Design the link between a robot's shoulder and elbow joints, whose parallel axes are 890 mm apart. Both joints end in reducer outputs on the same side of the link. The shoulder's is Ø232 and takes M12 screws; its fixed case, Ø254 and then Ø300, comes within 8 mm of the output face. The elbow's is Ø196, 5 mm further inboard, and takes M16 and M10; its case is Ø216, then Ø280.

Peak torque is 12 kN m at the shoulder and 4.9 kN m at the elbow. At each of the four ends of travel, a rubber pad meets the link. The shoulder's two meet it about 143 mm in front and 203 mm up from the shoulder axis, and on its back about 280 mm up; the elbow's two, on its back about 775 mm up and on its front about 740 mm up. The shoulder's peak torque makes 49 kN at its front pad and 43 kN at its back one. A 48 mm cable sleeve runs up the outer face, held at two places. Yearly need: 400.

A hollow link that wraps round two reducers is a casting. Ductile iron gives stiffness at a low price, and three cores form the inside and both hubs.

The narrowest place is about 200 mm wide, 650 mm up. Counting only its two 15 mm side walls, 100 mm deep and 185 mm apart, the section modulus is about 257,000 mm³. Even the full 12 kN m would make 47 MPa there.

Thirty-six M12 screws hold the shoulder end, on Ø208 and Ø166. At 70 kN each and 0.12 friction they carry about 30 kN m. Six M16 and fifteen M10 hold the elbow end. A dowel clocks each joint.

Three 70 x 110 mm windows in the inner wall support the main core and let its sand out. Cast lugs, front and back, meet two of the pads: the shoulder's front one and the elbow's back one. The other two meet the plain side walls. At the shoulder's back pad the 15 mm wall spans 47 mm; 43 kN over the pad's 66 mm makes about 100 MPa there, which ductile iron bears. A trough in the outer face takes the cable sleeve, with two milled faces for its clamps.

CAD program (FreeCAD, mm):

```python
"""Lower arm. J2 is the shoulder joint and J3 the elbow. The origin lies on J2's axis, 148 inboard of its output face; x points forward, y inboard and z up to J3."""

import math
import FreeCAD as App
import Part
from FreeCAD import Vector

ARM_L = 890  # J2 to J3
DRAFT = 1.5
STOCK = 3  # on the faces of a casting that are machined
LEAD_IN = 0.5
DRILL_POINT = 140
GREASE_WAY = 6
NOTCH_W, NOTCH_L = 6, 20

THREADS = {  # ISO 4762 cap screws, ISO 273 medium holes: pitch, core, clear, sink
    8: (1.25, 6.8, 9, 14),
    10: (1.5, 8.5, 11, 17.5),
    12: (1.75, 10.2, 13.5, 19.5),
    16: (2, 14, 17.5, 26),
}


def near(y, x=0, z=0):
    return App.Placement(Vector(x, y, z), App.Rotation(Vector(1, 0, 0), 90))


def far(y, x=0, z=0):
    return App.Placement(Vector(x, y, z), App.Rotation(Vector(1, 0, 0), -90))


def front(x, y=0, z=0):
    return App.Placement(Vector(x, y, z), App.Rotation(Vector(1, 1, 1), 120))


def pos(x, y, z=0):
    return App.Placement(Vector(x, y, z), App.Rotation())


def placed(shape, place):
    return shape.transformed(place.toMatrix())


def polar(r, angle):
    return r * math.cos(math.radians(angle)), r * math.sin(math.radians(angle))


def groups_of(d, groups, count, step, first=0):
    return [polar(d / 2, first + 360 * g / groups + step * (k - (count - 1) / 2)) for g in range(groups) for k in range(count)]


def spots(face, points=((0, 0),)):
    return [face * pos(*p) for p in points]


def radial(face, r, angle):
    """A place on a face, with its y along the radius."""
    return face * App.Placement(Vector(0, 0, 0), App.Rotation(Vector(0, 0, 1), angle - 90)) * pos(0, r)


def sunk(places, depth):
    return [place * pos(0, 0, -depth) for place in places]


def joined(spans):
    """A closed wire through corners (point,) and arcs (start, middle, end), with lines between them."""
    edges = []
    for span, following in zip(spans, spans[1:] + spans[:1]):
        if len(span) == 3:
            edges.append(Part.Arc(*span).toShape())
        edges.append(Part.LineSegment(span[-1], following[0]).toShape())
    return Part.Wire(edges)


def outline_of(points, inset=0):
    """A closed wire through (x, y) or (x, y, corner radius), drawn `inset` further in."""
    points = list(points)
    turning = sum(a[0] * b[1] - b[0] * a[1] for a, b in zip(points, points[1:] + points[:1]))
    if turning < 0:
        points.reverse()
    spans = []
    for before, point, after in zip(points[-1:] + points[:-1], points, points[1:] + points[:1]):
        corner = Vector(point[0], point[1], 0)
        u = (corner - Vector(before[0], before[1], 0)).normalize()
        v = (Vector(after[0], after[1], 0) - corner).normalize()
        inward = Vector(-u.y - v.y, u.x + v.x, 0) * (1 / (1 + u.dot(v)))
        corner = corner + inward * inset
        if len(point) > 2:
            side = math.copysign(1, u.cross(v).z)
            r = point[2] - side * inset
            reach = r * math.tan(u.getAngle(v) / 2)
            middle = corner + inward * (side * r * (1 - 1 / inward.Length))
            spans.append((corner - u * reach, middle, corner + v * reach))
        else:
            spans.append((corner,))
    return joined(spans)


def belt(circles):
    """A closed wire drawn anticlockwise round (x, y, radius) as a belt is; a negative radius is a hollow."""
    headings = []
    for (x0, y0, r0), (x1, y1, r1) in zip(circles, circles[1:] + circles[:1]):
        headings.append(math.degrees(math.atan2(y1 - y0, x1 - x0) - math.asin((r1 - r0) / math.hypot(x1 - x0, y1 - y0))))
    spans = []
    for (x, y, r), start, end in zip(circles, headings[-1:] + headings[:-1], headings):
        turn = (end - start) % 360 if r > 0 else -((start - end) % 360)
        spans.append(tuple(Vector(x, y, 0) + Vector(*polar(r, start + part * turn - 90), 0) for part in (0, 0.5, 1)))
    return joined(spans)


def box_of(w, h, corner, inset=0):
    return outline_of([(-w / 2, -h / 2, corner), (w / 2, -h / 2, corner), (w / 2, h / 2, corner), (-w / 2, h / 2, corner)], inset)


def prism(wire, low, high):
    return Part.Face(wire.translated(Vector(0, 0, low))).extrude(Vector(0, 0, high - low))


def block(face, outline, height, edge=0, draft=DRAFT):
    """An outline drawn up with draft, its far edge rounded. The outline is a function of its inset."""
    far_end = outline(abs(height) * math.tan(math.radians(draft))).translated(Vector(0, 0, height))
    solid = Part.makeLoft([outline(0), far_end], True, True)
    if edge:
        solid = solid.makeFillet(edge, [e for e in solid.Edges if abs(e.CenterOfMass.z - height) < 1e-3])
    return placed(solid, face)


def spun(face, points):
    """A body of revolution about a face's normal, through (radius, height) or (radius, height, corner radius)."""
    profile = Part.Face(placed(outline_of(points), near(0)))
    return placed(profile.revolve(Vector(0, 0, 0), Vector(0, 0, 1), 360), face)


def blend(part, radius, where):
    """Fillets the edges of a part whose every point passes `where`."""
    edges = []
    for e in part.Edges:
        first, last = e.ParameterRange
        if all(where(e.valueAt(first + t * (last - first))) for t in (0, 0.3, 0.5, 0.7, 1)):
            edges.append(e)
    return part.makeFillet(radius, edges)


def cuts(kind, places, d, depth=0, above=0, length=0, corner=0, core=0, drilled=0):
    """The room that a line of the machining table takes out. It is cut at each place, from `above` over it to `depth` under it."""
    r = d / 2
    if length:
        if kind == "keyway":
            outline = belt([(0, length / 2 - r, r), (0, r - length / 2, r)])
        else:
            outline = box_of(d, length, corner)
        room = prism(outline, -depth, above)
    else:
        point = 1 / math.tan(math.radians(DRILL_POINT / 2))
        outline = {
            "tap": [(r, above), (r, -depth), (core / 2, -depth), (core / 2, -drilled), (0, -drilled - point * core / 2)],
            "drill": [(r, above), (r, -depth), (0, -depth - point * r)],
            "ream": [(r, above), (r, -depth), (r - 0.15, -depth), (r - 0.15, -depth - 1), (0, -depth - 1 - point * r)],
            "seat": [(r + LEAD_IN, 0), (r, -LEAD_IN), (r, -depth), (0, -depth)],
        }.get(kind, [(r, above), (r, -depth), (0, -depth)])
        room = spun(App.Placement(), [*outline, (0, above)])
    return [placed(room, place) for place in places]


def tapped(places, d, depth, pitch=0, above=0):
    core = d - pitch if pitch else THREADS[d][1]
    pitch = pitch or THREADS[d][0]
    return cuts("tap", places, d, depth, above, core=core, drilled=depth + 2 * pitch)


# A set of cap screws is (places, d, length, grip). The places lie under the heads, and the thread starts `grip` further down.
def screw_holes(screws):
    places, d, length, grip = screws
    return cuts("drill", places, THREADS[d][2], grip + 0.5)


def screw_sinks(screws, depth):
    places, d, length, grip = screws
    return cuts("sink", places, THREADS[d][3], above=depth)


def screw_threads(screws):
    places, d, length, grip = screws
    return tapped(sunk(places, grip), d, math.ceil(length - grip + 1.5 * THREADS[d][0]))


def zero_notch(face, r, angle, depth, above=0):
    """Runs outward from r, in a link and never in a reducer. At an axis's zero a stepped gauge key drops into the notches of both links, and the encoder is set by it"""
    return cuts("keyway", [radial(face, r + NOTCH_L / 2, angle)], NOTCH_W, depth, above, NOTCH_L)


def plug_port(places, depth=11):
    return tapped(places, 10, depth, pitch=1, above=1)  # for a DIN 906 M10x1 plug


# cycloidal reducers; the way is where the grease passes through carrier and discs
J2_FLANGE, J2_NOSE, J2_CARRIER, J2_HIGH, J2_WAY = 300, 254, 232, 76, (3, -52)
J3_FLANGE, J3_NOSE, J3_CARRIER, J3_HIGH, J3_WAY = 280, 216, 196, 77, (-17, -35)
DRUM_NEAR = -72
ARM_MID, ARM_INNER, ARM_ROOT_R, ARM_HEAD_R, ARM_WALL = -112, -75, 167, 123, 13
ARM_WAIST = [(111, 290, 400), (100, 650, 700)]  # half width, height and radius of the hollows in its outline
ARM_FACE = [(-160, -200), (-203, 300, 2000), (-183, 1030)]  # y and height of the outer face, which is crowned
TROUGH_FLOOR = [(-168, -200), (-168, 130, 200), (-148, 235, 200), (-148, 520, 300), (-177, 690, 300), (-177, 1030)]
J2_HUB_Y, J2_HUB_R, J2_FACE = -182, 128, DRUM_NEAR - J2_HIGH
J3_SEAT_Y, J3_DISH_Y, J3_DISH_R, J3_RELIEF_Y = -66, -168, 97, -102
J3_FACE = J3_SEAT_Y - J3_HIGH
CLAMP_Y, CLAMP_SPOTS, CLAMP_SPAN, CLAMP_T = -174, ((36, 214), (32, 604)), 32, 3
CLIP_LEGS = 4
CORE_WINDOWS, CORE_WINDOW = (290, 460, 630), (70, 110)
J2_OUT_SCREWS = (spots(near(J2_HUB_Y + 10), groups_of(208, 3, 9, 11.5, 90) + groups_of(166, 3, 3, 23, 90)), 12, 45, J2_FACE - J2_HUB_Y - 10)
J3_BIG_SCREWS = (spots(near(J3_DISH_Y, 0, ARM_L), groups_of(132, 3, 2, 26, 90)), 16, 50, J3_FACE - J3_DISH_Y)
J3_SMALL_SCREWS = (spots(near(J3_DISH_Y, 0, ARM_L), groups_of(174, 3, 5, 13, 90)), 10, 45, J3_FACE - J3_DISH_Y)
WASHER_T = 0.8  # toothed; the arm's earth lead lies under the first clamp screw
CLAMP_SCREWS = ([near(CLAMP_Y - CLAMP_T - WASHER_T, x, z + way * CLAMP_SPAN / 2) for (x, z), way in zip(CLAMP_SPOTS, (1, -1))], 8, 16, CLAMP_T + WASHER_T)
CLIP_SCREWS = ([near(CLAMP_Y - CLAMP_T - CLIP_LEGS, x, z - way * CLAMP_SPAN / 2) for (x, z), way in zip(CLAMP_SPOTS, (1, -1))], 8, 20, CLAMP_T + CLIP_LEGS)
ARM_PLUGS = spots(near(J2_HUB_Y), [J2_WAY]) + spots(near(J3_DISH_Y, 0, ARM_L), [J3_WAY])
ARM_CUTS = [
    # J2 output seat
    cuts("pocket", spots(far(J2_FACE + 5)), J2_NOSE, above=STOCK),
    cuts("seat", spots(far(J2_FACE + 5)), J2_CARRIER, 5),
    # J3 output seat
    cuts("pocket", spots(far(J3_FACE + 3, 0, ARM_L)), J3_NOSE + 4, above=J3_RELIEF_Y - J3_FACE - 3),
    cuts("seat", spots(far(J3_FACE + 3, 0, ARM_L)), J3_CARRIER, 3),
    # dowel holes; a pin is pressed half its length into the joint's face
    cuts("ream", [radial(far(J2_FACE), 104, 90)], 12, 30 / 2),
    cuts("ream", [radial(far(J3_FACE, 0, ARM_L), 87, 90)], 10, 24 / 2),
    zero_notch(far(ARM_INNER), ARM_ROOT_R - 7, 90, 10, 1),
    zero_notch(far(J3_RELIEF_Y, 0, ARM_L), ARM_HEAD_R - 6, 270, 10, 1),
    # J2 hub face
    cuts("face", spots(near(J2_HUB_Y)), 2 * J2_HUB_R + 12, above=STOCK),
    # J3 dish
    cuts("pocket", spots(near(J3_DISH_Y, 0, ARM_L)), 2 * J3_DISH_R, above=24),
    # clamp faces
    cuts("pocket", [near(CLAMP_Y, x - 4, z) for x, z in CLAMP_SPOTS], 56, above=12, length=76, corner=11),
    # J2 output counterbores and holes
    screw_sinks(J2_OUT_SCREWS, 10),
    screw_holes(J2_OUT_SCREWS),
    # J3 inner and outer holes
    screw_holes(J3_BIG_SCREWS),
    screw_holes(J3_SMALL_SCREWS),
    # clamp and clip threads
    screw_threads(CLAMP_SCREWS),
    screw_threads(CLIP_SCREWS),
    # grease ways and ports
    cuts("drill", ARM_PLUGS, GREASE_WAY, 35),
    plug_port(ARM_PLUGS),
]


def arm_outline(inset=0, head_inset=0):
    hollows = [(w + r, z, -r - inset) for w, z, r in ARM_WAIST]
    return belt([(0, 0, ARM_ROOT_R - inset), *hollows, (0, ARM_L, ARM_HEAD_R - inset - head_inset), *[(-x, z, r) for x, z, r in hollows[::-1]]])


def arm_side(points, to_y):
    """All that lies between a line along the arm and the plane y = to_y."""
    outline = outline_of([*points, (to_y, points[-1][1]), (to_y, points[0][1])])
    return placed(prism(outline, -220, 220), front(0))


def arm_skin():
    outer = block(near(ARM_MID), arm_outline, 100).common(arm_side(ARM_FACE, 0))
    outer = blend(outer, 14, lambda p: p.y < ARM_MID - 20)

    trough = block(near(-215), lambda inset: arm_outline(21 + inset, -4), -75, draft=6)
    trough = trough.common(arm_side(TROUGH_FLOOR, -230))
    trough = blend(trough, 16, lambda p: p.y > -200)

    skin = outer.fuse(block(near(ARM_MID), arm_outline, ARM_MID - ARM_INNER, 5)).removeSplitter()
    skin = skin.cut(trough)
    hub_h = -150 - J2_HUB_Y + STOCK
    skin = skin.fuse(spun(near(-150), [(0, 0), (J2_HUB_R + 5, 0), (J2_HUB_R + 2, hub_h, 9), (0, hub_h)])).removeSplitter()
    skin = skin.fuse(spun(near(-150, 0, ARM_L), [(0, 0), (112, 0), (109, 40, 7), (0, 40)])).removeSplitter()
    skin = skin.cut(spun(near(J3_DISH_Y - STOCK, 0, ARM_L), [(0, 0), (J3_DISH_R - STOCK - 1, 0), (J3_DISH_R - STOCK, 30), (0, 30)]))
    skin = skin.cut(spun(far(J3_RELIEF_Y, 0, ARM_L), [(0, 0), (J3_FLANGE / 2 + 6, 0, 8), (J3_FLANGE / 2 + 14, 40), (0, 40)]))
    for x, z in CLAMP_SPOTS:
        pad = block(near(-140, x + 22, z), lambda inset: box_of(84, CLAMP_SPAN + 34, 12, inset), -140 - CLAMP_Y + STOCK, 3, draft=3)
        skin = skin.fuse(pad).removeSplitter()

    def stop(inset):  # meets the shoulder's front pad
        return outline_of([(90, 110), (112, 134), (170, 264), (90, 290)], inset)

    across = App.Rotation(Vector(0, 1, 0), Vector(0.408, 0, 0.913), Vector(0.913, 0, -0.408), "ZXY")
    nose = placed(prism(belt([(0, 0, 26), (0, -140, 26)]), -75, 75), App.Placement(Vector(150, ARM_MID, 219), across))
    bumper = block(near(ARM_MID), stop, 27).fuse(block(near(ARM_MID), stop, -27)).removeSplitter().common(nose)
    skin = skin.fuse(bumper).removeSplitter()

    def heel(inset):  # meets the elbow's back pad
        return outline_of([(-84, 688), (-196, 728, 22), (-84, 821)], inset)

    return skin.fuse([block(near(ARM_MID), heel, 58, 14), block(near(ARM_MID), heel, -9, 6)]).removeSplitter()


def arm_cores():
    ends = ((0, J2_FLANGE / 2 + 5 + ARM_WALL), (ARM_L, J3_FLANGE / 2 + 12 + ARM_WALL))
    room = prism(arm_outline(ARM_WALL + 2), 0, 90)
    for z, r in ends:
        room = room.cut(Part.makeCylinder(r, 110, Vector(0, z, -10)))
    corners = [e for e in room.Edges if min(abs(math.hypot(e.CenterOfMass.x, e.CenterOfMass.y - z) - r) for z, r in ends) < 0.01]
    room = placed(room.makeFillet(8, corners), near(ARM_INNER - ARM_WALL))
    room = room.common(arm_side([(y + ARM_WALL, *rest) for y, *rest in TROUGH_FLOOR], 0))
    for z in CORE_WINDOWS:
        room = room.fuse(block(near(ARM_MID + 5, 0, z), lambda inset: box_of(*CORE_WINDOW, 34, inset), -65)).removeSplitter()
    rim, nose = J2_FLANGE / 2 + 5, J2_NOSE / 2 + 4
    root = spun(far(0), [(0, J2_FACE + 7.5), (nose, J2_FACE + 7.5, 3), (nose + 1, -116, 4), (rim - 1, -116, 4), (rim, ARM_INNER), (rim - 1, -40), (0, -40)])
    head = spun(far(0, 0, ARM_L), [(0, J3_FACE + 5), (J3_NOSE / 2 - 2, J3_FACE + 5, 3), (J3_NOSE / 2 - 1, J3_RELIEF_Y), (J3_NOSE / 2 - 2, -60), (0, -60)])
    return [room, root, head]


piece = arm_skin()
for core in arm_cores():
    piece = piece.cut(core)
for rooms in ARM_CUTS:
    piece = piece.cut(rooms)

result = piece.removeSplitter()
Part.show(result)
```
